The turns of an oil cooler coil must not rattle against each other. Please design the spacer that holds them apart at the side. It is screwed to the inside of the sheet hood and must come away when the hood is lifted straight up, while the coil stays.

Take x along the shaft from the first hood screw, and y and z from the shaft's axis.

- Hood: inner face at y 169.5 mm, 1.5 mm thick; M6 x 16 screws at x 0 and 125 mm, z 65 mm.
- Coil: eight turns of painted 12 mm steel tube, mean radius 149 mm. At z 65 mm they pass at x 7 mm and every 13.5 mm after that.
- Fan guard: an upright sheet at x 111.5 to 113 mm, whose edge reaches y 162 mm.
- A collar ends at x -8 mm, and the hood's sheet stops at x 147 mm.

The oil reaches about 95 °C, and the pump shakes day and night. We build 400 pumps a year with one spacer each.

A tube that shakes against metal would lose its paint, so the comb is polyamide, milled from cast PA6 plate. It is a bar of 142 x 32.5 x 12 mm.

Eight seats of 12.2 mm bore follow the slant of the tubes. The bar begins at y 137 mm, outside the tubes' centres at y 134 mm, so each seat holds less than half a tube and stays open toward the coil. Above the shaft the coil curves away from the hood, so lifting the comb only widens the gap.

The guard's sheet crosses the bar. A slot 6.9 mm wide, open at the front and through the full height, leaves 2.7 mm on each side of the sheet and at its edge. Behind it 4.8 mm of plastic still joins the end with the second screw.

The M6 threads are 16.5 mm deep. The screws engage 14.5 mm of that, which suits a soft material.

CAD program (OpenSCAD, mm):

```openscad
// Side comb. Spaces the turns of the coil; it lifts off with the hood, and its slot passes the fan guard
// y and z run from the shaft's axis; the first hood screw is at x -108 here, so add 108 to get the brief's x

$fn = 96;
eps = 0.01;

DRILL_POINT = 140;
RUN_OUT = 3;  // a blind thread is drilled so many pitches deeper
M6 = [6, 1];  // diameter, pitch
AXIS_Z = 210;
BORE_D = 200;
ROTOR_D = 172;
TOP_GAP = 0.1;
ECC = (BORE_D - ROTOR_D) / 2 - TOP_GAP;
CYL_BOLT_R = 117;
GALLERY_Z = -ECC - CYL_BOLT_R;
PAD_Y = -155;
FEED_FACE = 82;
OIL_TUBE = 12;
COIL_R = 149;
COIL_X = -107;
COIL_PITCH = 13.5;
COIL_FULL_TURNS = 7;
BANJO_H = 16;  // height of the tube
TRAY_HALF = 162;
COMB_T = 12;
COMB_SEAT_D = OIL_TUBE + 0.2;
SIDE_COMB_Z = 65;
SIDE_COMB_SCREWS = [-108, 17];
SCREW_DEPTH = 16.5;
GUARD_X = 3.5;
COMB_SLOT_GAP = 2.7;
HOOD_T = 1.5;
HOOD_HALF = 171;
TANK_Z = 38;
RISE = AXIS_Z - TANK_Z;
PICKUP_Z = 66;

// y and z of the coil's two legs
SUPPLY = [PAD_Y + BANJO_H, PICKUP_Z - RISE];
DELIVERY = [FEED_FACE + BANJO_H, GALLERY_Z];
COIL_START = atan2(SUPPLY[0], SUPPLY[1]) + acos(COIL_R / norm(SUPPLY));
COIL_END = 360 * COIL_FULL_TURNS + atan2(DELIVERY[0], DELIVERY[1]) - acos(COIL_R / norm(DELIVERY));

// Edges of the comb and of its slot
X0 = SIDE_COMB_SCREWS[0] - 7;
X1 = SIDE_COMB_SCREWS[1] + 10;
Y0 = 137;
Y1 = HOOD_HALF - HOOD_T;
Z0 = SIDE_COMB_Z - COMB_T / 2;
SIDE_COMB_ANGLE = acos(SIDE_COMB_Z / COIL_R);
SLOT_X0 = GUARD_X - COMB_SLOT_GAP;
SLOT_X1 = GUARD_X + HOOD_T + COMB_SLOT_GAP;
SLOT_Y0 = Y0 - 5;
SLOT_Y1 = TRAY_HALF + COMB_SLOT_GAP;
SLOT_R = 3.2;

function coil_x(angle) = COIL_X + (angle - COIL_START) / 360 * COIL_PITCH;

// Where the coil's turns pass a comb.
function comb_seats(angle) = [
    for (k = [0 : COIL_FULL_TURNS])
        let (a = angle + 360 * k)
        if (a < COIL_END) [coil_x(a), COIL_R * sin(a), COIL_R * cos(a)]
];

// A rectangle with round corners, from its edges.
module panel(u0, u1, v0, v1, r) {
    translate([u0 + r, v0 + r])
        offset(r = r)
            square([u1 - u0 - 2 * r, v1 - v0 - 2 * r]);
}

// A threaded hole up along z, with the drill's run-out and point.
module tapped(thread, depth) {
    drill_r = (thread[0] - thread[1]) / 2;
    drill_depth = depth + RUN_OUT * thread[1];
    tip_depth = drill_depth + drill_r / tan(DRILL_POINT / 2);
    rotate_extrude()
        polygon([
            [0, -eps],
            [thread[0] / 2, -eps],
            [thread[0] / 2, depth],
            [drill_r, depth],
            [drill_r, drill_depth],
            [0, tip_depth]
        ]);
}

// Keeps the coil's turns apart
module comb() {
    difference() {
        translate([X0, Y0, Z0])
            cube([X1 - X0, Y1 - Y0, COMB_T]);
        for (seat = comb_seats(SIDE_COMB_ANGLE))
            translate(seat)
                rotate([90 - SIDE_COMB_ANGLE, 0, 0])
                    cylinder(d = COMB_SEAT_D, h = 2 * COMB_T, center = true);
        for (x = SIDE_COMB_SCREWS)
            translate([x, Y1, SIDE_COMB_Z])
                rotate([90, 0, 0])
                    tapped(M6, SCREW_DEPTH);
    }
}

difference() {
    comb();
    translate([0, 0, Z0 - eps])
        linear_extrude(COMB_T + 2 * eps)
            panel(SLOT_X0, SLOT_X1, SLOT_Y0, SLOT_Y1, SLOT_R);
}
```
